Design the standing axle for the idler rollers of a short belt conveyor.

It sits between two side plates whose inner faces must be held 168 mm apart. Each plate is 10 mm thick and has a 4.5 mm hole on the axis for an M4 × 20 screw from outside. One of the four axles is moved along a slot to tension the belt, so nothing may enter the plates except the screws.

The roller turns on two 688 bearings (8 × 16 × 5 mm). They are pressed into the roller, and their inner rings lie from 77 to 82 mm either side of the middle. The roller's bore between them is 14 mm. The inner rings must slide on by hand and must not be squeezed endways.

The belt pulls with up to 160 N across the roller. Dry room, silicon dust. 160 a year.

The axle is also the distance piece, so its ends are square faces 168 mm apart, each with an M4 thread 12 mm deep for the 10 mm of screw that enters.

The outer rings are pressed, so the inner rings may slide: the seats are 7.99 mm. The shoulders stand at 76.8 mm from the middle, 0.2 mm short of each bearing, which leaves end float and no squeeze. Between them the axle is 10 mm thick and clears the roller's bore by 2 mm all round.

Each bearing puts 80 N on the seat, 4.5 mm from the plate: 360 N mm. On an 8 mm section with a 4 mm threaded hole that is about 8 MPa.

Turned from 303 bright bar, it cuts freely and needs no coating, which would spoil the sliding fit.

The part in build123d (millimetres):

```python
"""Idler axle."""

import math
from build123d import *

UP = (0, 0, 1)
DOWN = (0, 0, -1)
MIDDLE = [(0, 0)]
PITCH = {3: 0.5, 4: 0.7, 5: 0.8, 6: 1.0, 8: 1.25, 16: 2.0}
SLIP, FLOAT = 0.01, 0.2  # play of the standing inner rings on their seats; gap from each ring to its shoulder
BELT_W = 160
CONVEYOR_GAP = 168


def at_z(pattern, z):
    return [(x, y, z) for x, y in pattern]


def moved(points, way, distance):
    return [tuple(Vector(p) + Vector(way) * distance) for p in points]


def facing(points, way):
    return [Plane(origin=p, z_dir=way).location for p in points]


def turned(*profile, mode=Mode.ADD):
    """A body of revolution about Z, from (diameter, z) corners."""
    with BuildSketch(Plane.XZ) as half:
        Polygon(*[(d / 2, z) for d, z in profile], align=None)
    revolve(half.sketch, Axis.Z, mode=mode)


def boss(points, way, d, length, mode=Mode.ADD):
    with Locations(*facing(points, way)):
        Cylinder(d / 2, length, align=(Align.CENTER, Align.CENTER, Align.MIN), mode=mode)


def drill(points, way, d, depth):
    boss(points, way, d, depth, Mode.SUBTRACT)


def sink(points, way, d, d_below, depth):
    with Locations(*facing(points, way)):
        Cone(d / 2, d_below / 2, depth, align=(Align.CENTER, Align.CENTER, Align.MIN), mode=Mode.SUBTRACT)


def tap(points, way, m, depth):
    """A blind thread; the tap drill goes three pitches deeper."""
    core, drilled = round(m - PITCH[m], 1), depth + 3 * PITCH[m]
    drill(points, way, m, depth)
    drill(points, way, core, drilled)
    sink(moved(points, way, drilled), way, core, 0, core / 2 * math.tan(math.radians(20)))


half, shoulder = CONVEYOR_GAP / 2, BELT_W / 2 - 3 - FLOAT
with BuildPart() as axle:
    end = [(10, shoulder), (8 - SLIP, shoulder), (8 - SLIP, half - 0.4), (7.2, half), (0, half)]
    turned(*end, *[(d, -z) for d, z in end[::-1]])
    tap(at_z(MIDDLE, half), DOWN, 4, 12)
    tap(at_z(MIDDLE, -half), UP, 4, 12)

result = axle.part
```
